Each station of a benchtop machine has a removable floor plate over its motor drivers, 600 a year in all. A service technician must get it out with the moving table left in place. Datum: machine centre x = y = 0, bench z = 0.

- It rests on a lip at x = 215 to 227 and on a ledge from x = 343 outward, both at z = 162.
- Its top is flush with the white rim at z = 166, whose edge is at x = 358. The front panel's edge is at y = -260, and the base ends at y = 365.
- M4 threads: in the lip at x = 222, y = -251 and 352; in the ledge at x = 351.5, y = -250, 32 and 333.
- The table's saddle passes above it at z = 168, out to x = 223, between y = -218 and 318.
- It bears a leaning hand, 150 N, and keeps dropped screws out.
- Mains wiring lies under it at the right station and a mains-fed power supply at the left, so it must be earthed. The three screws in the ledge, which is welded to the earthed shell, are earthing screws: their toothed washers, 8 mm across, must bite into bare steel on its top.
- The same part must serve the mirrored station.

The saddle overlaps the plate's inner edge by 8.5 mm and passes only 2 mm above it, so the plate can't be lifted. It has to slide out to the rear, and for that it must be flat on both faces, with no stiffening folds. A plain 4 mm plate of steel S235 fills the step between supports and rim.

Between lip and ledge it spans 116 mm. A 150 N hand at the middle, spread over a strip as wide as the span, gives 4,350 N mm / 309 mm³ = 14 MPa.

The plate is 143 by 624.5 mm, with 0.5 mm of gap at the rim and at the front. Its five 4.5 mm holes sit over the threads. The two inner screws lie beyond the saddle's travel, so the saddle never passes over their heads. With no features on either face, the plate turns over to serve the other station. It is laser-cut and powder-coated, with a spot of 10 mm masked round each of the three outer holes. Both faces are masked, so that the earthing screws' teeth reach bare steel whichever way up the plate lies; a full coat would leave it unearthed above the mains.

The part in CadQuery (millimetres):

```python
"""Side deck. Over the drivers, the terminals and the breaker. It slides out to the rear, under the saddle.

x and y run from the machine's centre; z = 0 is the middle of the plate's thickness, 164 above the bench.
"""

import cadquery as cq

CLEAR = {3: 3.4, 4: 4.5, 5: 5.5, 6: 6.6, 8: 9}  # clearance holes
BASE_W, BASE_D = 780, 730
RIM_W = 32  # white rim beside the deck
DECK_T, DECK_FRONT = 4, -260
SIDE_X = BASE_W / 2
REAR_Y = BASE_D / 2
RIM_SCREWS = [(351.5, y) for y in (-250, 32, 333)]
Y_X = 165
LIP_SCREWS = [(y, 57) for y in (-251, 352)]
DECK_GAP = 99

SIDE_DECK_SCREWS = [(Y_X + w, y) for y, w in LIP_SCREWS]

x0, x1 = Y_X + DECK_GAP / 2, SIDE_X - RIM_W - 0.5
y0, y1 = DECK_FRONT + 0.5, REAR_Y

deck = (
    cq.Workplane("XY", origin=(x0, y0, 0))
    .box(x1 - x0, y1 - y0, DECK_T, centered=(False, False, True))
    .edges("|Z")
    .fillet(1)
    .faces(">Z")
    .workplane(origin=(0, 0, 0))
    .pushPoints(SIDE_DECK_SCREWS + RIM_SCREWS)
    .hole(CLEAR[4])
)

result = deck
```
